- Thumb piece on the end of a steel latch leaf, at the front of a power supply.
- The leaf's end is a tongue 9 wide, 1.0 thick and 12.3 long, measured from a shoulder on its upper edge.
- On each side of the tongue a barb stands out 0.26; its holding face is 9.8 from the shoulder, and it tapers off over 2 toward the tip.
- The cap is pushed on by hand as the very last step and must not come off again.
- A thumb presses on the leaf's flat side, normally with under 10 N, at worst 25 N. The cap moves about 5.5 mm with the leaf.
- Indoors, in a warm air stream up to 65 °C, next to a mains inlet: flame rating V-0.
- 60,000 a year.

PC-ABS V0 meets the flame rating and stands the warm air, and injection moulding gives slot and pockets in one shot.

The cap is a block 14.5 long, 13.4 high and 8.4 thick, enough for a thumb. Solid, it would sink and warp, so three pockets open from the face opposite the thumb and leave ribs and end walls of 1.0 to 1.3. The thumb's face is closed and rounded by 0.6.

The leaf's slot lies 1.5 under that face. It is 8.92 wide for a tongue of 9, so the cap grips without rattle. The slot ends in the third pocket, which is deeper than the others. There the barbs spring out behind a rib, with 0.2 of play, while the shoulder stops the cap at the other end. A slide forms the slot and shuts off against that pocket's core. Outside and pockets have 1 degree of draft.

The part in OpenSCAD (millimetres):

```openscad
// Latch cap. Its cored face lies on z = 0 and looks toward the inlet; the leaf enters at x = 0.

$fn = 96;

DRAFT = 1;
LEAF_T = 1.0;
TONGUE_W = 9;
CAP_L = 14.5;
CAP_W = 8.4;
CAP_H = 13.4;
CAP_WALL = 1.5;
CAP_GRIP = 0.08;
CAP_SLOT = 9.6;

EPS = 0.01;
ARC_STEPS = 24;

// Block on z = 0 that narrows upward; edge_r rounds its top edge, below extends it under z = 0.
module drafted_block(x, length, width, radius, height, edge_r = 0, below = 0) {
    arc_z = height - edge_r;
    arc_x = radius - arc_z * tan(DRAFT) - edge_r / cos(DRAFT);
    top = edge_r > 0
        ? [for (i = [0 : ARC_STEPS])
            let (a = DRAFT + i * (90 - DRAFT) / ARC_STEPS)
            [arc_x + edge_r * cos(a), arc_z + edge_r * sin(a)]]
        : [[radius - height * tan(DRAFT), height]];

    hull()
        for (px = [x + radius, x + length - radius], py = [-1, 1])
            translate([px, py * (width / 2 - radius), 0])
                rotate_extrude()
                    polygon(concat(
                        [[0, -below], [radius + below * tan(DRAFT), -below]],
                        top,
                        [[0, height]]
                    ));
}

module leaf_slot() {
    translate([0, -(TONGUE_W - CAP_GRIP) / 2, CAP_W - CAP_WALL])
        mirror([0, 0, 1])
            cube([CAP_SLOT + 0.2, TONGUE_W - CAP_GRIP, LEAF_T]);
}

difference() {
    drafted_block(0, CAP_L, CAP_H, 0.8, CAP_W, edge_r = 0.6);

    // x, width, floor
    for (core = [
        [1.2, 2.2, 2 * CAP_WALL + LEAF_T],
        [4.4, 4.2, 2 * CAP_WALL + LEAF_T],
        [CAP_SLOT, 3.6, CAP_WALL]
    ])
        drafted_block(core[0], core[1], CAP_H - 2.6, 0.4, CAP_W - core[2], below = EPS);

    leaf_slot();
}
```
